When a slewing jib overruns, it strikes a removable stop post. This part holds the post on the fixed bearing housing. Heights are from the top of the motor shelf, radii from the slewing axis.

- Housing: 194 mm across, upright, welded to the flat shelf, which extends to radius 190 mm here. The shelf has a 6 mm drain 160 mm out from the axis and 25 mm to the gearbox's side of the post's middle plane.
- Post: 25 mm thick, centred on a plane through the axis. It stands on the shelf from radius 118 to 186 mm. It bolts flat against this part with two M12 bolts at radius 152 mm, heights 22 and 94 mm; they reach 20 mm beyond the post.
- Load: 10 kN sideways, either way, on the post at height 194 mm and radius 114 mm.
- A gear turns above, underside at 137 mm. The post goes on after it; this part is there before.
- A gearbox begins 50 mm to the side of the post's middle plane.
- Outdoor use, 120 a year.

The sideways blow of 10 kN acts well above the bolts, so the lug must resist bending and twist. I cut it by plasma from 25 mm S235 plate and weld it into the corner between housing and shelf, so that both carry it.

It runs from the housing to radius 186 mm and is 115 mm high, which leaves 22 mm under the gear. If the housing weld worked alone, the root would see 10,000 × 20 / 10,900 = 18 MPa in bending and about 70 MPa in twist. The shelf weld lowers both.

The two holes are threaded M12 in the full plate, so the post can be bolted from its free side with no nuts to reach behind. A 10 mm bevel at the inner lower corner clears the weld between housing and shelf. The lug ends 37.5 mm from the post's middle plane, clear of the gearbox.

The lug sits to one side of the axis, so a square inner end would meet the housing only on the post's side; on the gearbox's side it would stand 6.7 mm off, too far for a sound fillet, and the stresses above count on the full 25 mm. I therefore make the lug 6.7 mm longer on that side and bevel the end to suit, 15° off square. This flat end touches the round housing at mid-plate and stands 0.9 mm off at either edge, which the fillets bridge. A fillet along the foot on the post's side would hold the post off the lug, so I bevel that lower edge by 8 mm and have it welded flush.

The lug also covers the shelf's drain. I ask the shelf's designer to move that to 175 mm out and 50 mm from the post's middle plane, on the gearbox's side. The gearbox is round, and that far out it begins only 77 mm from the plane, so the drain stays open.

The part in CadQuery (millimetres):

```python
"""Stop lug. Welded into the corner between housing and shelf; it stays below the gear.

Drawn lying flat: x is the radius, y the height above the shelf, and z = 25 the post's side.
SHELF_TOP, POST_KNEE and the second figures of POST_BOLTS are heights from the column's foot.
"""

import math
import cadquery as cq

HOUSING_D = 194
SHELF_TOP = 3118
POST_T = 25
POST_OUT = 186
POST_KNEE = 3233
POST_BOLTS = ((152, 3140), (152, 3212))


def post_holes():
    return [(y, z - SHELF_TOP) for y, z in POST_BOLTS]


root = math.sqrt(HOUSING_D ** 2 - (3 * POST_T) ** 2) / 2  # the housing's face on the gearbox's side
up = cq.Vector(0, 1, 0)
out = cq.Vector(math.sqrt(HOUSING_D ** 2 - (2 * POST_T) ** 2), 0, -2 * POST_T).normalized()  # from the slewing axis to mid-plate
end = cq.Vector(0, 0, 1.5 * POST_T) + out * (HOUSING_D / 2)  # here the flat end touches the housing
bevels = (
    (end, out),  # inner end, 15 degrees off square
    (end + up * 10, out + up),  # clears the weld between housing and shelf
    (cq.Vector(0, 8, POST_T), cq.Vector(0, 1, -1)),  # foot on the post's side, welded flush
)

lug = (
    cq.Workplane("XY")
    .polyline([(root, 0), (POST_OUT, 0), (POST_OUT, POST_KNEE - SHELF_TOP), (root, POST_KNEE - SHELF_TOP)])
    .close()
    .pushPoints(post_holes())
    .circle(12 / 2)
    .extrude(POST_T)
)
for point, way in bevels:
    waste = cq.Workplane(cq.Plane(point, normal=way)).rect(3 * POST_OUT, 3 * POST_OUT).extrude(-POST_OUT)
    lug = lug.cut(waste)

result = lug
```
